Please design the closure at the bottom of a disposable laryngoscope's handle. Nurses in wet gloves open it by hand to tip out the cells, and it also holds up the battery carrier inside.

Take the tube's lower end face as datum. The tube is 28 mm outside with a 25 mm bore. Its thread groove is 26 mm across the root, pitch 2 mm, 60° between flanks, with a root flat of 0.6 mm, and runs 10 mm up. The carrier's flat underside must rest 33.3 mm above the datum. Only the middle 11 mm of that underside is free, as contacts sit round it. A spring presses the carrier down with up to about 8 N. Outside, stay within 32 mm across and 6 mm below the datum. Yearly need: 200,000.

Closing the tube and propping the carrier are both light work, so one ABS moulding does both.

The rim is 4 mm high and 28 mm across, flush with the tube, with 20 scallops 0.45 mm deep for a wet glove. The plug is 24.7 mm across and 9 mm long. It carries three turns of thread, formed by two slides in the mould, 0.1 mm clear of the groove at the crest and with 0.2 mm of play along the axis.

A hollow post rises from the 2 mm floor to 33.3 mm above the shoulder. It is 10 mm across at the top, inside the free 11 mm. Draft of 0.6° on both its faces thickens the wall from 1.4 mm at the top to 2.1 mm at the foot. Under 8 N its smallest section, 38 mm², sees 0.2 MPa, so the wall is there to fill and eject well. Inside corners at the floor are R0.5.

The part in FreeCAD (millimetres):

```python
"""End cap. Scalloped rim, plug with a moulded thread, and the post that holds the carrier up.
z = 0 is the cap's underside; the tube's lower end face, the brief's datum, lies at z = CAP_H, 4 mm up."""

import FreeCAD as App
import Part
from FreeCAD import Vector
from math import acos, asin, cos, pi, radians, sin, tan

DRAFT = 0.6  # degrees, on moulded walls
EDGE_R, ROOT_R = 0.4, 0.5  # outside edges and inside corners of mouldings
TUBE_D, TUBE_L = 28, 101
CREST_R = 0.6
CAP_H, SCALLOPS, SCALLOP_R, SCALLOP_DEPTH = 4, 20, 2.5, 0.45
BORE = 25
THREAD_D = 26
THREAD_PITCH = 2
THREAD_TIP = 0.6
THREAD_ANGLE = 60
PLUG_D, PLUG_L, PLUG_BORE, PLUG_TURNS, THREAD_PLAY = 24.7, 9, 21.2, 3, 0.1  # play at crest and flanks
CAP_FLOOR, POST_D, POST_WALL = 2, 10, 1.4
FLOOR_H = 2.4
SPIGOT_L = 12
OVERTRAVEL = 0.8
PLUNGER_L = FLOOR_H + SPIGOT_L
CELL_L = 44.3
STOP_H = 7
REACH = 1.8
SLOPE = tan(radians(DRAFT))
TUBE_TOP = CAP_H + TUBE_L
FLOOR_Z = TUBE_TOP + FLOOR_H
CARRIER_L = CELL_L + 2 * REACH
BOARD_Z = FLOOR_Z - PLUNGER_L
CARRIER_TOP = BOARD_Z - OVERTRAVEL - STOP_H  # the carrier, with the stops on its top, ends 0.8 short of the parts above it, so that the cap always seats on the tube
CARRIER_Z = CARRIER_TOP - CARRIER_L


def thread(play, first, turns):
    """The thread's ridge, a solid for each turn: the tube's groove, or with play the cap's own."""
    root, crest, flank = PLUG_D / 2 - 0.2, THREAD_D / 2 - play, tan(radians(THREAD_ANGLE / 2))
    tip = THREAD_TIP / 2 + play * (flank - 1)
    base = tip + (crest - root) * flank
    corners = [(root, -base), (crest, -tip), (crest, tip), (root, base), (root, -base)]
    profile = Part.makePolygon([Vector(x, 0, z) for x, z in corners])
    helix = Part.Wire(Part.makeHelix(THREAD_PITCH, THREAD_PITCH, BORE / 2))
    turn = helix.makePipeShell([profile], True, True)
    return [turn.translated(Vector(0, 0, n * THREAD_PITCH - play)) for n in range(first, first + turns)]


def rim(inset, z):
    """The scalloped outline, drawn in by the draft."""
    outer, scallop, crest = TUBE_D / 2 - inset, SCALLOP_R + inset, 2 * CREST_R - inset
    scallop_x = TUBE_D / 2 + SCALLOP_R - SCALLOP_DEPTH
    # the crest's rounding touches the outer circle at angle a and the scallop at angle b
    centre, gap = outer - crest, scallop + crest
    a = acos((scallop_x**2 + centre**2 - gap**2) / (2 * scallop_x * centre))
    b = asin(centre * sin(a) / gap)
    middle = (a - b) / 2
    side = [
        (scallop_x - scallop * cos(b), scallop * sin(b)),
        (centre * cos(a) + crest * cos(middle), centre * sin(a) + crest * sin(middle)),
        (outer * cos(a), outer * sin(a)),
    ]
    outline = [(x, -y) for x, y in reversed(side)] + [(scallop_x - scallop, 0)] + side
    outline.append((outer * cos(pi / SCALLOPS), outer * sin(pi / SCALLOPS)))

    points = []
    for n in range(SCALLOPS):
        rotation = App.Rotation(Vector(0, 0, 1), 360 * n / SCALLOPS)
        points += [rotation.multVec(Vector(x, y, z)) for x, y in outline]
    points.append(points[0])
    return Part.Wire([Part.Arc(*points[i:i + 3]).toShape() for i in range(0, len(points) - 1, 2)])


top, post = CAP_H + PLUG_L, POST_D / 2
spread = (CARRIER_Z - CAP_FLOOR) * SLOPE

cap = Part.makeLoft([rim(CAP_H * SLOPE, 0), rim(0, CAP_H)], True, True)
cap = cap.makeFillet(EDGE_R, [edge for edge in cap.Edges if edge.BoundBox.ZMax < EDGE_R])
cap = cap.cut(Part.makeCylinder(PLUG_D / 2, CAP_H, Vector(0, 0, CAP_FLOOR)))

section = Part.makePolygon([Vector(x, 0, z) for x, z in [
    (0, 0), (PLUG_D / 2, 0), (PLUG_D / 2, top), (PLUG_BORE / 2, top), (PLUG_BORE / 2 - top * SLOPE, CAP_FLOOR),
    (post + spread, CAP_FLOOR), (post, CARRIER_Z), (post - POST_WALL, CARRIER_Z),
    (post - POST_WALL - spread, CAP_FLOOR), (0, CAP_FLOOR), (0, 0),
]])
plug = Part.Face(section).revolve(Vector(0, 0, 0), Vector(0, 0, 1), 360)
roots = [edge for edge in plug.Edges if edge.isClosed() and abs(edge.BoundBox.Center.z - CAP_FLOOR) < 0.01]
plug = plug.makeFillet(ROOT_R, roots)
cap = cap.fuse(plug).removeSplitter()

for turn in thread(THREAD_PLAY, 1, PLUG_TURNS):
    cap = cap.fuse(turn.translated(Vector(0, 0, CAP_H)))

result = cap
Part.show(result)
```
